Both driven wheels of an indoor robot ride on a frame that hinges on the chassis. Design the cross member that joins its two side arms, so that one wheel can't rise without the other.

Datum: the hinge axis at the robot's middle. The arms' inner faces stand 212 mm to either side. The member's centre line runs 78 mm behind the hinge, level with it. Free room there is from 60 to 105 mm behind the hinge. Just ahead of it, 130 mm to either side and 50 mm behind the hinge, stand two fixed hexagonal pillars, 14 mm across flats.

At 150 mm to either side a fixed upright post, 10 mm thick, passes through the member. A coil spring, 22 outside and 17 inside, stands round each post on the member's top, 12.5 mm above the hinge's level, and presses with 67 N. The frame swings about 4.5 degrees each way. It stops on an 18 mm collar, 19.5 below that level, or on a 14.5 mm nose, 19 above it.

Worst load: 800 N from one nose. One a year.

The member must resist twist between the arms and bending at the posts, so I take a closed section: square tube, 25 x 25 x 3. Its 25 mm height puts the spring seats 12.5 mm above the hinge and leaves 7 and 6.5 mm of travel to the collars and noses.

At one post 800 N bends it with 800 x 62 x 362/424 = 42 N m. With the holes taken out, 980 mm³ of section is left, so the stress is about 43 MPa.

The two holes are 13 mm, through both walls. At full swing the tube's edge moves about 1.3 mm against the 10 mm post, and the hole leaves 1.5. The springs and collars still find a flat rim round it.

6063-T6 is sold as this tube and welds well to the aluminium arms. It is sawn square to 424 mm and drilled, nothing more.

The part in FreeCAD (millimetres):

```python
"""Swing beam. It ties the two swing arms together, so that the robot doesn't lean on its springs.
The origin is the beam's middle, 78 mm behind the hinge axis and level with it. X points to the robot's left, Y to its rear, Z up."""

import FreeCAD as App
import Part
from FreeCAD import Vector

WHEEL_W = 40
TRACK = 560
SWING_T = 8
BEAM = 25
BEAM_WALL = 3
BEAM_HOLE = 13
SPRING_X = 150
SEAT_Z = 40
WHEEL_X = (TRACK - WHEEL_W) / 2 - SEAT_Z


def holes(points, d, z=0, depth=30, above=15):
    """Holes along Z, as cylinders to cut from the part."""
    return [Part.makeCylinder(d / 2, depth + above, Vector(x, y, z - depth)) for x, y in points]


SIDES = (1, -1)  # the robot's left, its right
BEAM_L = 2 * (WHEEL_X - SWING_T)

inner = BEAM - 2 * BEAM_WALL
part = Part.makeBox(BEAM_L, BEAM, BEAM, Vector(-BEAM_L / 2, -BEAM / 2, -BEAM / 2))
part = part.cut(Part.makeBox(BEAM_L, inner, inner, Vector(-BEAM_L / 2, -inner / 2, -inner / 2)))
part = part.cut(holes([(s * SPRING_X, 0) for s in SIDES], BEAM_HOLE))

result = part
Part.show(result)
```
